Beside the gas cylinder of a welding cart stands a cabinet wall of 2 mm steel, 780 mm above the floor at its top. Along that top edge a member has to stiffen the wall and hold, at its outer end, a closing plate 2 mm thick with a stud 12 mm long for a barrier chain, 20 mm below the top. It runs from a dividing sheet out to the cart's side, 253 mm away including the plate. Cylinders of up to Ø235 come within 45 mm of the wall, and the wall's highest vent holes end 63 mm below the top. The cylinder has its own lashing, so allow 200 N of pull on the chain, level and away from the wall. One per cart, 200 a year.

The room beside the wall sets the section: box tube of 40 x 30 x 2, with its 40 mm side upright against the sheet. It stands out 30 mm, which leaves 15 mm to the largest cylinder, and ends 23 mm above the vent holes. The stud's height falls on the middle of the tube's end.

The chain pulls across the 30 mm depth. Even as a cantilever of its full length, with the chain at the tip of the stud, 200 N x 265 mm gives 53,000 N mm on 2,390 mm³, or 22 MPa. In fact it is welded along the wall, which it stiffens in return.

S235 tube is sawn square to 251 mm, which leaves the closing plate flush with the cart's side. No holes are needed, and it is powder coated after welding.

CAD program (OpenSCAD, mm):

```openscad
// Cabinet rail. It is drawn along z, from the closing plate at z = 0 to the dividing sheet; x is upright on the cart, and y points to the wall.

$fn = 96;

DECK_W = 590;
SIDE = DECK_W / 2;
TUBE = 40;
TUBE_WALL = 2;
TUBE_R = 3;
RAIL_H = 30;  // short side of the oblong tubes
SHEET_T = 2;
DIVIDER_Y = -42;
eps = 0.01;

CAP_T = SHEET_T;

module rounded_rectangle(w, h, r) {
    offset(r = r)
        square([w - 2 * r, h - 2 * r], center = true);
}

module box_tube(w, h, length, wall = TUBE_WALL, r = TUBE_R) {
    difference() {
        linear_extrude(height = length)
            rounded_rectangle(w, h, r);
        translate([0, 0, -eps])
            linear_extrude(height = length + 2 * eps)
                rounded_rectangle(w - 2 * wall, h - 2 * wall, r - wall);
    }
}

box_tube(TUBE, RAIL_H, SIDE + DIVIDER_Y - CAP_T);
```
